On the crown of a pet robot sits a call button, pressed by its owner and now and then by a paw. Heights are from the floor; the ball's centre is at 52.5 mm, and the button's axis is vertical, 10 mm ahead of that centre.

- The cap above is a spherical wall between radii 56 and 58 mm, with a round hole of 14.8 mm.
- Below is a tactile switch: top at 103.5 mm, 1.6 N, 0.25 mm of travel.
- At rest the button is flush with the ball, and the cap must never hold the switch down, whatever the tolerances.
- It goes in from below and cannot come out upwards.
- A finger should find its middle by touch.
- A paw's 100 N over a 40 mm circle puts about 13 N on it.
- 60,000 a year.

A small visible cap with a light load is a plain ABS moulding. The body is 14.4 mm across, which leaves 0.2 mm all round in the hole, and its top is cut to the same 58 mm sphere as the cap.

A flange 17 mm wide and 1 mm thick keeps it captive. The flange lies 0.3 mm below the cap's inner face. Without that gap a slightly thick flange would press the switch permanently.

The gap is not enough if the button turns. Its top and flange slope with the ball, so turned about 11° either way a plain round flange meets the cap, and by about 20° it has pushed the switch down its full 0.25 mm, unless the button tips in its loose hole, which cannot be counted on. The slope there is so slight that friction can keep it down. So the flange has a notch 1.6 mm wide at the front, cut in as far as the 14.4 mm body. The cap's designer is asked for a rib to stand in it, on the cap's inner face at the front of the hole's edge: 1.2 mm wide, 1.5 mm long and 2 mm deep. Without that rib the notch stops nothing. With it the button can turn about 3°, which together with the play in the hole takes about 0.1 mm of the 0.3 mm gap.

The top is hollowed to about 1.4 mm, so it does not sink in the mould. A central peg reaches down to the switch at 103.5 mm and is 2.2 mm across at the tip. Under the paw's 13 N it sees 13 / 3.8 = 3.4 MPa, little for ABS; what the switch itself stands must be tested. A dimple 0.3 mm deep and 2 mm wide marks the middle for the fingertip.

The model, in CadQuery:

```python
"""Button."""

from math import radians, sqrt, tan
import cadquery as cq

BALL_R, BALL_Z, WALL = 58, 52.5, 2
ROOM_R = BALL_R - WALL
DRAFT = 0.6
BUTTON_Y = -10
BUTTON_D = 14.4
BUTTON_BOARD_Z = 100
BUTTON_LASH = 0.3
FLANGE_NOTCH_W = 1.6  # takes a rib of the cap, 1.2 wide
SWITCH_H = 2.5
BOARD_T = 1
CENTRE = (0, 0, BALL_Z)


def ball(r):
    return cq.Workplane("XZ", origin=CENTRE).sphere(r)


def post(x, y, root, tip, d, draft=DRAFT):
    """A drafted round post, d across at its tip."""
    grown = d / 2 + abs(tip - root) * tan(radians(draft))
    return cq.Workplane(
        obj=cq.Solid.makeCone(grown, d / 2, abs(tip - root), cq.Vector(x, y, root), cq.Vector(0, 0, tip - root))
    )


def bore(x, y, z0, z1, d):
    return cq.Workplane("XY", origin=(x, y, min(z0, z1))).circle(d / 2).extrude(abs(z1 - z0))


switch_top = BUTTON_BOARD_Z + BOARD_T + SWITCH_H
notch = (
    cq.Workplane("XY")
    .box(FLANGE_NOTCH_W, 2.5, 14, centered=(True, False, False))
    .translate((0, BUTTON_Y - BUTTON_D / 2 - 2, 99))
)  # at the front; the body fills its inner end

body = bore(0, BUTTON_Y, 100, 112, BUTTON_D).intersect(ball(BALL_R))
# the flange is clear of the cap, and notched for the cap's rib against turning, so that the switch is never held down
flange = bore(0, BUTTON_Y, 100, 112, BUTTON_D + 2.6).cut(notch).intersect(ball(ROOM_R - BUTTON_LASH))
hollow = bore(0, BUTTON_Y, 100, 112, BUTTON_D - 2.6).intersect(ball(BALL_R - 1.4))
dot = cq.Workplane("XY", origin=(0, BUTTON_Y, BALL_Z + sqrt(BALL_R**2 - BUTTON_Y**2) + 1.5)).sphere(1.8)  # the dot under the fingertip

result = (
    body.union(flange)
    .cut(ball(ROOM_R - BUTTON_LASH - 1))
    .cut(hollow)
    .union(post(0, BUTTON_Y, 108.8, switch_top, 2.2))
    .cut(dot)
)
```
